This is the lower body half of a 250 A, 660 V three-pole load break switch. x runs across the poles, y along the cables, z up from the earthed back plate; the origin is mid-switch.

- Back plate: M5 screws at (±80, ±45)
- Cover: 180 x 110 mm, seam at z = 23; M4 screws at (-80, ±32) and (28, ±48)
- Six copper terminals, 25 x 3.5 mm, tops at z = 23, on x = -47, 3 and 53. Bolts at y = ±70 take 25 N m. An M4 screw holds each from below, 4 mm to -x of its pole line, at y = ±46.25.
- Slider: 28 mm wide, underside z = 6.5, sweeping x = -62.5 to 78.6; a 5 x 31 mm rubber buffer stops it at each end
- Arc plates, 1 x 16 x 24 mm: 5, 8.5 and 12 mm to +x of each pole line, y = ±27.5
- Clip-on shrouds, mouth 37.4 mm wide, around the terminals

Surfaces reach 110 °C beside arcs. Poles need 8 mm of insulation distance. Yearly need: 30,000.

The base must insulate beside arcs at 110 °C and hold terminals against 25 N m. I compression mould it in BMC, which does not melt there, with draft from the seam.

Each terminal lies in a seat of its own outline with 0.15 mm play, and cheeks continue this grip 12 mm past the body. The walls take the bolt torque; a single M4 screw would let the terminal turn. On half the terminals the bar bears on a cheek's tip and, 20 mm further in, on the opposite wall, so 25 N m puts 1250 N on the tip. The root of a cheek that stood alone, 12 mm away and 5.85 x 17 mm, would see 1250 × 12 / 97 = 155 MPa; BMC breaks at about 100 MPa in bending. So a web joins each pair of cheeks under the terminal, from the body to 4.5 mm past it and from z = 6 to 19.5. That leaves 7.5 mm of cheek free, 7.75 mm thick, at 1250 × 7.5 / 170 = 55 MPa. The bar pushes 6.75 mm above the cheek's mid-height, and this twist adds 1250 × 6.75 / 255 = 33 MPa of shear; together they pull at about 70 MPa, which BMC bears. The web ends at y = 59.5, clear of the bolt's head, whose corners reach in to 60.8. The cheeks widen outward, so they also hold the shrouds.

The phase walls are 5 mm thick at the seam, short of the 8 mm needed. Ribs 4.5 mm high enter the cover and lengthen the path to 5 + 2 × 4.5 = 14 mm. Spigots 9 mm high overlap it at the screws.

Hollows 15.5 mm deep thin the heavy end blocks from below. They leave 4 mm under each terminal and sink its screw head away from the back plate. Pockets keep the nuts of the cover's screws from turning. The middle of the underside is relieved by 3 mm, so a slightly bowed moulding still stands on its two foot strips.

CAD program (FreeCAD, mm):

```python
"""Base."""

import math

import FreeCAD as App
import Part
from FreeCAD import Vector

DRAFT, FINE_DRAFT = 1, 0.5
PLAY = 0.25
RUN = 0.15
SIDES = (-1, 1)
LENGTH = 180
WIDTH = 110
SEAM = 23
CORNER = 3
PITCH = 50
POLES = [3 + i * PITCH for i in (-1, 0, 1)]
MOUNT_D, MOUNT_HOLES = 6, [(i * 80, j * 45) for i in SIDES for j in SIDES]  # for M5 screws
BODY_SCREWS = [(x, j * y) for x, y in ((-80, 32), (POLES[1] + PITCH / 2, 48)) for j in SIDES]
NUT_SEAT = 17
FOOT_Y, FOOT_H = 37, 3
FLOOR = 8
TRACK = 6.5
CONTACT_X = -5.5  # the contacts lie beside their poles, which leaves room for a buffer at the end of the stroke
CONTACTS = [x + CONTACT_X for x in POLES]
CHAMBER_X, CHAMBER_Y, CHAMBER_NOSE = (-15.5, 29.5), 37, 7  # about each contact; the phase wall thickens toward the slider
RIB_T, RIB_END, RIB_H, SPIGOT_D, SPIGOT_H = 1.8, 40, 4.5, 9, 9  # the halves overlap at phase walls and screws
HOLLOW_Y, HOLLOW_W, HOLLOW_H = 46.25, 10.5, 15.5  # hollows that even the walls
TAPPED_X = -4  # a screw holds each terminal from below, sunk in its hollow
TERMINAL_SCREWS = [(x + TAPPED_X, j * HOLLOW_Y) for j in SIDES for x in POLES]
CORED = [((30, HOLLOW_W), [(x, j * HOLLOW_Y) for x in POLES for j in SIDES]),
         ((12, HOLLOW_W), [(POLES[0] + PITCH / 2, j * HOLLOW_Y) for j in SIDES]),
         ((5, HOLLOW_W), [(-69, j * HOLLOW_Y) for j in SIDES]),
         ((10, 46), [(-81, 0)])]
CHEEK_OUT, CHEEK_HALF, CHEEK_NECK, CHEEK_LOW = 12, 20.4, 18.5, 6  # beside each terminal; they carry the shroud
WEB_OUT = 4.5  # a web under each terminal joins its cheeks against the bolt torque; it ends short of the bolt's head
BAR_W = 25
BAR_T = 3.5
BAR_END = 85
BAR_Z = SEAM - BAR_T / 2
TONGUE_W, TONGUE_Y, SHOULDER_Y = 21, 16.5, 43  # the fixed contact
BLADE_W = 6
BLADE_L = 52
SLIDER_W = 28
SLIDER_ENDS = (CONTACTS[0] - 10, CONTACTS[2] + 10)
BUFFER = (31, 25.5)
BUFFER_T = 5
OVERRUN = 2
ARC_T = 1
ARC_W = 16
ARC_H = 24
ARC_Y = 27.5
COMB_Z = 17.5
ARC_X = [10.5 + i * 3.5 for i in range(3)]
ARC_PLACES = [(x + dx, j * ARC_Y) for j in SIDES for x in CONTACTS for dx in ARC_X]
CAM_PLAY = 70
CAM_SWING = 58  # degrees to each side of dead centre, for the cam of the snap mechanism that throws the slider; it takes the slider's crank along only 12 degrees past that
CRANK_SWING = CAM_SWING - CAM_PLAY / 2
CRANK_R = 27
STROKE = 2 * CRANK_R * math.sin(math.radians(CRANK_SWING))
BUFFERS = [(SLIDER_ENDS[0] - PLAY - BUFFER_T / 2, 0), (SLIDER_ENDS[1] + STROKE + PLAY + BUFFER_T / 2, 0)]


def outline(corners, z, inset=0):
    """A polygon, counterclockwise, moved inward by inset; a corner's third number is its radius."""
    points = [Vector(c[0], c[1], z) for c in corners]
    bends = []
    for i, corner in enumerate(corners):
        before = (points[i] - points[i - 1]).normalize()
        after = (points[(i + 1) % len(points)] - points[i]).normalize()
        inward = Vector(0, 0, 1).cross(before + after)
        point = points[i] + inward * (inset / (1 + before.dot(after)))
        if len(corner) == 3:
            half = before.getAngle(after) / 2
            radius = corner[2] - inset * math.copysign(1, before.cross(after).z)
            reach = radius * math.tan(half)
            middle = point + (after - before).normalize() * (radius * (1 / math.cos(half) - 1))
            bends.append((point - before * reach, middle, point + after * reach))
        else:
            bends.append((point,))
    edges = []
    for i, bend in enumerate(bends):
        edges.append(Part.LineSegment(bends[i - 1][-1], bend[0]).toShape())
        if len(bend) == 3:
            edges.append(Part.Arc(*bend).toShape())
    return Part.Wire(edges)


def drafted(corners, z0, z1, taper):
    """A solid with the full outline at z0, drafted toward z1."""
    inset = abs(z1 - z0) * math.tan(math.radians(taper))
    return Part.makeLoft([outline(corners, z0), outline(corners, z1, inset)], True, True)


def spread(shape, at):
    """Copies of a shape, one at each place."""
    return [shape.translated(Vector(x, y, 0)) for x, y in at]


def pad(size, z0, z1, at=((0, 0),), r=1.5, taper=DRAFT):
    """Round or oblong pads or pockets: full size at z0, drafted toward z1."""
    if isinstance(size, tuple):
        x, y = size[0] / 2, size[1] / 2
        shape = drafted([(x, y, r), (-x, y, r), (-x, -y, r), (x, -y, r)], z0, z1, taper)
    else:
        height = abs(z1 - z0)
        end_r = size / 2 - height * math.tan(math.radians(taper))
        shape = Part.makeCone(size / 2, end_r, height, Vector(0, 0, z0), Vector(0, 0, z1 - z0))
    return spread(shape, at)


def both(*half):
    """Corners of the +x side, followed by their mirror images."""
    return [*half, *[(-x, *rest) for x, *rest in half[::-1]]]


def channel(*half):
    """A prism along the whole length, from the (y, z) corners of its +y side."""
    points = [Vector(-LENGTH, y, z) for y, z in both(*half)]
    return Part.Face(Part.makePolygon(points + points[:1])).extrude(Vector(2 * LENGTH, 0, 0))


def chambers(z0, chamber_z, track_z, buffer_z):
    """Contact chambers, the slider's track and the buffers' slots, alike in base and cover"""
    left, right = CHAMBER_X
    half = [(right, CHAMBER_Y), (left, CHAMBER_Y), (left, 25), (left + CHAMBER_NOSE, 16)]
    corners = [(x, j * y, 1.5) for j in SIDES for x, y in half[::j]]
    contact_chambers = spread(drafted(corners, z0, chamber_z, DRAFT), [(x, 0) for x in CONTACTS])
    start, end = SLIDER_ENDS[0] - OVERRUN, SLIDER_ENDS[1] + STROKE + OVERRUN
    track = pad((end - start, SLIDER_W + 2 * PLAY), z0, track_z, [((start + end) / 2, 0)], r=1)
    slots = pad((BUFFER_T + 2 * RUN, BUFFER[0] + 2 * RUN), z0, buffer_z, BUFFERS, r=0.3, taper=FINE_DRAFT)
    return contact_chambers, track, slots


def arc_block(z0, z1, front):
    """A block across each set of arc plates, from y = front back to the chamber's wall"""
    back = CHAMBER_Y + 2.5
    return pad((14, back - front), z0, z1, [(x + ARC_X[1], j * (front + back) / 2) for x in CONTACTS for j in SIDES])


def phase_ribs(z0):
    """Ribs on the base's phase walls"""
    start = SLIDER_W / 2 + PLAY + 0.1
    places = [(x + (sum(CHAMBER_X) + PITCH) / 2, j * (start + RIB_END) / 2) for x in CONTACTS[:2] for j in SIDES]
    return pad((RIB_T, RIB_END - start), z0, z0 + RIB_H, places, r=0.5)


TONGUE_X = CONTACT_X + BLADE_W  # its leading edge
BAR_OUTLINE = [(TONGUE_X, TONGUE_Y, 1.5), (TONGUE_X, CHAMBER_Y, 6), (BAR_W / 2, SHOULDER_Y + 2, 4), (BAR_W / 2, BAR_END, 2), (-BAR_W / 2, BAR_END, 2),
               (-BAR_W / 2, SHOULDER_Y + 9, 2), (TONGUE_X - TONGUE_W, SHOULDER_Y, 2), (TONGUE_X - TONGUE_W, BLADE_L / 2, 2), (TONGUE_X - 13.5, TONGUE_Y, 1.5)]
TERMINALS = [App.Placement(Vector(x, 0, BAR_Z), App.Rotation(Vector(1, 0, 0), turn)) for turn in (180, 0) for x in POLES]

base = pad((LENGTH, WIDTH), SEAM, 0, r=CORNER)[0]
base = base.cut(channel((FOOT_Y, 0), (FOOT_Y - FOOT_H, FOOT_H)))
inner = BAR_W / 2 + RUN
for half, out in ((CHEEK_NECK, (-1, 5)), (CHEEK_HALF, (2.5, CHEEK_OUT))):
    places = [(x + i * (half + inner) / 2, j * (WIDTH + sum(out)) / 2) for x in POLES for i in SIDES for j in SIDES]
    cheeks = pad((half - inner, out[1] - out[0]), SEAM, CHEEK_LOW, places, r=0.5, taper=FINE_DRAFT)
    if half == CHEEK_HALF:  # a ramp leads the barbs of a tipped shroud past the wide cheek
        ramp = channel((WIDTH / 2 + 4.2, CHEEK_LOW), (WIDTH / 2 + 2.2, CHEEK_LOW + 4))
        cheeks = [cheek.cut(ramp) for cheek in cheeks]
    base = base.fuse(cheeks).removeSplitter()
places = [(x, j * (WIDTH + WEB_OUT - 1) / 2) for x in POLES for j in SIDES]
webs = pad((BAR_W + 6, WEB_OUT + 1), SEAM - BAR_T, CHEEK_LOW, places, r=0.5, taper=FINE_DRAFT)  # their ends lie inside body and cheeks
base = base.fuse(webs).removeSplitter()
for pockets in chambers(SEAM, FLOOR, TRACK, TRACK):
    base = base.cut(pockets)
foot = BAR_Z - ARC_H / 2  # each arc plate stands in a slot that reaches up its back
base = base.fuse(arc_block(FLOOR - 1, foot + 3, ARC_Y - 10)).removeSplitter()
base = base.fuse(arc_block(FLOOR - 1, COMB_Z, ARC_Y + 2)).removeSplitter()
base = base.cut(pad((ARC_T + 0.35, ARC_W + 0.4), COMB_Z, foot, ARC_PLACES, r=0.2, taper=FINE_DRAFT))
seat = Part.Face(outline(BAR_OUTLINE, -BAR_T / 2, -RUN)).extrude(Vector(0, 0, BAR_T))
for place in TERMINALS:
    base = base.cut(seat.transformed(place.toMatrix()))
base = base.fuse(phase_ribs(SEAM)).removeSplitter()
base = base.fuse(pad(SPIGOT_D, SEAM, SEAM + SPIGOT_H, BODY_SCREWS + MOUNT_HOLES, taper=FINE_DRAFT)).removeSplitter()
for size, places in CORED:
    base = base.cut(pad(size, 0, HOLLOW_H, places))
# pockets for ISO 4032 M4 nuts
nut_r = 3.7 / math.cos(math.radians(30))
hexagon = [(nut_r * math.cos(math.radians(a)), nut_r * math.sin(math.radians(a))) for a in range(0, 360, 60)]
base = base.cut(spread(drafted(hexagon, 0, NUT_SEAT, FINE_DRAFT), BODY_SCREWS))
base = base.cut(pad(4.7, SEAM + SPIGOT_H, NUT_SEAT, BODY_SCREWS, taper=FINE_DRAFT))
base = base.cut(spread(Part.makeCylinder(4.5 / 2, SEAM - HOLLOW_H, Vector(0, 0, HOLLOW_H)), TERMINAL_SCREWS))
base = base.cut(pad(MOUNT_D, 0, SEAM + SPIGOT_H, MOUNT_HOLES, taper=FINE_DRAFT))

result = base.removeSplitter()
Part.show(result)
```
